One sheet of a servomotor's stator. The 58 mm stack is also the middle of the motor's housing, so its edges are the outside.

From the shaft axis, angles from +x:
- Rotor of 52.6 mm outside diameter, eight poles, peak gap field about 0.78 T, 200 Hz at full speed.
- Twelve tooth coils, each 90 turns of 0.5 mm wire, over 0.3 mm slot film; wound by needle from the bore.
- End castings: a cross 96 mm square, arms 60 wide, inside corners of radius 8, outside corners of radius 2.5. A resin coat of 0.25 mm is added to the stack's edges.
- Four M5 tie bolts on a 94 circle at 29° and every 90°.
- 6 mm spring dowels on a 94 circle at 61° and 241°.
- Insulator pegs of 2.2 mm on an 84 circle at 0° and 180°, needing 0.3 mm of play.
- The stack is welded along its sides, and the seams must not stand proud.
- 2,320,000 sheets a year.

More than two million sheets a year means a progressive die. At 200 Hz, M400-50A in 0.5 mm keeps iron loss moderate at a common price.

The bore is 54 mm, which leaves a 0.7 mm air gap. Tooth pitch there is π × 54 / 12 = 14.1 mm, so a parallel tooth of 6.8 mm carries about 0.78 × 14.1 / 6.8 = 1.6 T, short of hard saturation. The slot runs out to a floor 38 mm from the axis beside the teeth and 39.3 mm in its middle. Its 2.5 mm mouth lets the needle in, while the tooth tips still spread the flux.

The back iron must carry about half a tooth's flux, 3.4 mm of width. At its narrowest, across a peg hole, about 5 mm is left.

The outline is 95.5 mm wide, so the coat brings it flush with the castings. A groove 3 mm wide in the middle of each side sinks the weld. All four holes at 61° and every 90° are 6 mm, so the sheet looks the same after each quarter turn except for its peg holes.

The model, in build123d:

```python
"""Stator lamination."""

from math import cos, radians, sin
from build123d import *

SIDE, ARM, ARM_EDGE_R, GROOVE_R = 96, 60, 2.5, 8
SCREW_PCD, FACE_SCREW_ANGLE, TIE_ANGLE = 94, 61, 29
M5_CLEAR = 5.5
DOWEL_D = 6
SHEET, TEETH, BORE_D, TOOTH_W, SHOE, YOKE, SLOT_MOUTH, SLOT_R = 0.5, 12, 54, 6.8, 28, 38, 2.5, 0.75
STACK_COAT = 0.25
SHEET_OUTLINE = (SIDE - 2 * STACK_COAT, SIDE - 2 * STACK_COAT, ARM - 2 * STACK_COAT, ARM_EDGE_R - STACK_COAT, GROOVE_R + STACK_COAT)
TOOTH_ANGLE = 180 / TEETH
WELD_W, WELD_DEPTH = 3, 1  # a groove in the middle of each side sinks the stack's seams
PEG_PCD = 84
PEG_D = 2.5


def polar(r, angle):
    return (r * cos(radians(angle)), r * sin(radians(angle)))


def circle_of(pcd, angles):
    return [polar(pcd / 2, a) for a in angles]


def quarters(first):
    return [first + 90 * k for k in range(4)]


FACE_SCREW_XY = circle_of(SCREW_PCD, quarters(FACE_SCREW_ANGLE))
TIE_XY = circle_of(SCREW_PCD, quarters(TIE_ANGLE))
PEG_XY = circle_of(PEG_PCD, (0, 180))


def cross_outline(width=SIDE, height=SIDE, arm=ARM, edge_r=ARM_EDGE_R, groove_r=GROOVE_R):
    with BuildSketch(mode=Mode.PRIVATE) as cross:
        Rectangle(width, arm)
        Rectangle(arm, height)
        fillet([v for v in cross.vertices() if max(abs(v.X), abs(v.Y)) < arm / 2 + 0.1], groove_r)
        fillet([v for v in cross.vertices() if abs(v.X) > width / 2 - 0.1 or abs(v.Y) > height / 2 - 0.1], edge_r)
    return cross.sketch


def beside_tooth(u, v):
    """A point of the slot on +x: u along the tooth above it, v from that tooth's middle."""
    a = radians(TOOTH_ANGLE)
    return (u * cos(a) + v * sin(a), u * sin(a) - v * cos(a))


def slot_points():
    """Half a slot as (x, y, radius), from the bore to the middle of the slot's bottom."""
    lip = beside_tooth(SHOE, (SHOE * sin(radians(TOOTH_ANGLE)) - SLOT_MOUTH / 2) / cos(radians(TOOTH_ANGLE)))
    return [(BORE_D / 2 - 1.5, SLOT_MOUTH / 2, 0), (*lip, 0.3), (*beside_tooth(SHOE, TOOTH_W / 2), SLOT_R), (*beside_tooth(YOKE, TOOTH_W / 2), SLOT_R), (YOKE / cos(radians(TOOTH_ANGLE)), 0, SLOT_R)]


def slot_outline():
    half = slot_points()
    corners = half + [(x, -y, r) for x, y, r in half[-2::-1]]
    with BuildSketch(mode=Mode.PRIVATE) as slot:
        Polygon(*[c[:2] for c in corners[::-1]], align=None)
        for x, y, r in corners:
            if r:
                fillet(slot.vertices().sort_by_distance((x, y, 0))[0], r)
    return slot.sketch


def weld_groove():
    """In the side toward +x, as (x, y, radius)."""
    side = SHEET_OUTLINE[0] / 2
    return [(side, -WELD_W / 2, 0), (side - WELD_DEPTH, 0, SLOT_R), (side, WELD_W / 2, 0)]


def sheet_outline():
    with BuildSketch(mode=Mode.PRIVATE) as groove:
        Polygon(*[c[:2] for c in weld_groove()[::-1]], align=None)
        fillet(groove.vertices().sort_by(Axis.X)[0], SLOT_R)
    with BuildSketch(mode=Mode.PRIVATE) as sheet:
        add(cross_outline(*SHEET_OUTLINE))
        with PolarLocations(0, 4):
            add(groove.sketch, mode=Mode.SUBTRACT)
    return sheet.sketch


with BuildPart() as sheet:
    with BuildSketch():
        add(sheet_outline())
        Circle(BORE_D / 2, mode=Mode.SUBTRACT)
        with PolarLocations(0, TEETH):
            add(slot_outline(), mode=Mode.SUBTRACT)
        for places, d in ((TIE_XY, M5_CLEAR), (FACE_SCREW_XY, DOWEL_D), (PEG_XY, PEG_D)):
            with Locations(*places):
                Circle(d / 2, mode=Mode.SUBTRACT)
    extrude(amount=SHEET)

result = sheet.part
```
